Two of these, face to face, make the main length of a telescopic boom's outer box. Sizes are from the inner boom's centre line, lengths from the boom's foot pin.

1. The inner boom is 170 wide and 280 high, with its lower corners cut off at 45 degrees. It slides inside on plastic pads that need a 16 mm gap above, below and at the sides.
2. Pads run along these lanes: on the top from 47 to 77 each side of the middle, on the sole from 14 to 44, on the sides from 97 to 127 above and 63 to 93 below. Each lane must be smooth.
3. Foot plates lap the outside up to 560. The box starts at 300 and is joined end to end at 2,500 to a mouth section of equal profile, also in two halves. A 5 mm doubler is welded on the top from 2,300 forward, where the pads press hardest, and the lift cylinder's lugs lap the sides from about 2,375.
4. Bending: 23 kN m on the whole box at its front end.
5. Outdoors; 80 a year.

A closed box can't be folded in one piece and still be reached inside, so I make it as two equal halves with seams in the middle of top and sole. No pad lane crosses the middle, so these seams can stay as welded inside. The joint at 2,500 does cross every lane: each half is first butted to its half of the mouth, and that seam is dressed flush inside while the half is still open.

Each half is 4 mm S355, laser-cut and folded three times: a square bend at the top and two of 45 degrees at the bottom, with 8 mm inside radii. The slanted corner follows the inner boom and stiffens the sole beside the pads. All lanes stay on flat metal.

The pair measures 210 × 320 outside, which leaves the 16 mm gap. Its section modulus is about 327 cm³, so 23 kN m gives 70 MPa. Thicker plate would only add weight high up. The length is 2,200, from the foot to the mouth joint.

CAD program (FreeCAD, mm):

```python
"""Boom shell, the half at +y. x runs along the boom from the middle of the shell's length, 1,400 from the foot pin;
z is up from the foot pin, so the inner boom's centre line lies at z = -330."""

import FreeCAD as App
import Part
from FreeCAD import Vector
from math import sin, tan

BEND_R = {1.5: 2, 2: 3, 3: 5, 4: 8, 5: 10, 6: 14}  # inside radius by thickness
SHELL_T = 4
OUTER = (105, -170, -490, 45)
OUTER_X = (300, 2500)


def rounded(points, r):
    """The edges of an open line through points, with its inner corners rounded to r."""
    edges = []
    start = points[0]
    for a, p, b in zip(points, points[1:], points[2:]):
        back = (a - p).normalize()
        ahead = (b - p).normalize()
        half_angle = back.getAngle(ahead) / 2
        setback = r / tan(half_angle)
        middle = p + (back + ahead).normalize() * (r / sin(half_angle) - r)
        arc_start = p + back * setback
        arc_end = p + ahead * setback
        edges.append(Part.LineSegment(start, arc_start).toShape())
        edges.append(Part.Arc(arc_start, middle, arc_end).toShape())
        start = arc_end
    edges.append(Part.LineSegment(start, points[-1]).toShape())
    return edges


def strip(line, t):
    """The section of a bent sheet: one face runs along line, and the metal lies on its left.
    All bends turn to the left."""
    near = [Vector(0, y, z) for y, z in line]
    normals = [Vector(1, 0, 0).cross((b - a).normalize()) for a, b in zip(near, near[1:])]
    far = []
    for p, m, n in zip(near, normals[:1] + normals, normals + normals[-1:]):
        far.append(p + (m + n) * (t / (1 + m.dot(n))))
    far.reverse()
    edges = rounded(near, BEND_R[t] + t)
    edges.append(Part.LineSegment(near[-1], far[0]).toShape())
    edges += rounded(far, BEND_R[t])
    edges.append(Part.LineSegment(far[-1], near[0]).toShape())
    return Part.Face(Part.Wire(edges))


def shell_line(section):
    half, top, bottom, corner = section
    return [(0, bottom), (half - corner, bottom), (half, bottom + corner), (half, top), (0, top)]


def make_boom_shell():
    length = OUTER_X[1] - OUTER_X[0]
    section = strip(shell_line(OUTER), SHELL_T)
    section.translate(Vector(-length / 2, 0, 0))
    return section.extrude(Vector(length, 0, 0))


result = make_boom_shell()
Part.show(result)
```
